Two belt slides are driven by one motor, and a short link must carry its torque out of the near slide's pulley to a long cross shaft. The datum is the middle of the pulley's sleeve, counting toward the cross shaft. The sleeve has a 16 mm bore with a keyway 5 mm wide. It ends at 33 mm, and an M4 set screw enters at 18 mm, a quarter turn from the keyway. The motor's own shaft comes from the other side and stops at −4 mm.

The cross shaft, also 16 mm, begins at 98 mm. A clamp coupling covers 66 to 122 mm. If the far slide jams, the link carries the whole 21.5 N m. It is slid in after both slides are aligned. Sixty are needed a year.

The link must slide in by hand and still drive without slip, so it has a key at one end and a plain end for the clamp. I saw 18 mm C45 bright bar to 88 mm, turn it to 16.2 mm and grind it centreless to 15.96 mm. Bar of 16 mm, drawn to h9, may already measure 15.957 mm and leave nothing to grind.

It lies from 2 to 90 mm. That leaves 6 mm to the motor's shaft and 8 mm to the cross shaft, and gives the coupling 24 mm to grip.

The keyway is 25 mm long, 5 mm wide and 3 mm deep, and its middle is 17 mm from the end. The key then lies wholly inside the sleeve, and the set screw bears on the shaft beside it. At 21.5 N m the key's side carries 2.7 kN on 20 × 2 mm, or 67 MPa. Counting only the 13 mm left under the keyway, the shaft sees 50 MPa in shear. Nickel plating keeps rust out of the fit.

CAD program (build123d, mm):

```python
"""Stub shaft. z runs toward the cross shaft from the keyed end, which lies 2 mm past the middle of the sleeve."""

from build123d import *

SHAFT_D = 16
SHAFT_KEY = (25, 5, 3)
KEY_AT = 17
STUB_L = 88
SLIP = 0.04
X, Y, Z = Vector(1, 0, 0), Vector(0, 1, 0), Vector(0, 0, 1)
LOW = (Align.CENTER, Align.CENTER, Align.MIN)
CUT = Mode.SUBTRACT


def place(origin, z=Z, x=None):
    """A place whose own z and x point the given ways."""
    return Location(Plane(origin, x_dir=x or (Y if abs(Vector(z).X) > 0.9 else X), z_dir=z))


def rod(points, way, d, length, mode=Mode.ADD):
    with Locations(*[place(p, way) for p in points]):
        Cylinder(d / 2, length, align=LOW, mode=mode)


def disc(d, z0, z1, mode=Mode.ADD):
    rod([(0, 0, z0)], Z, d, z1 - z0, mode)


def slot(at, way, along, length, width, depth, mode=CUT):
    with BuildSketch(Plane(at, x_dir=along, z_dir=way)) as outline:
        SlotOverall(length, width)
    extrude(outline.sketch, depth, mode=mode)


def keyed_shaft(length):
    disc(SHAFT_D - SLIP, 0, length)
    slot((SHAFT_D / 2, 0, KEY_AT), -X, Z, *SHAFT_KEY)


with BuildPart() as shaft:
    keyed_shaft(STUB_L)

result = shaft.part
```
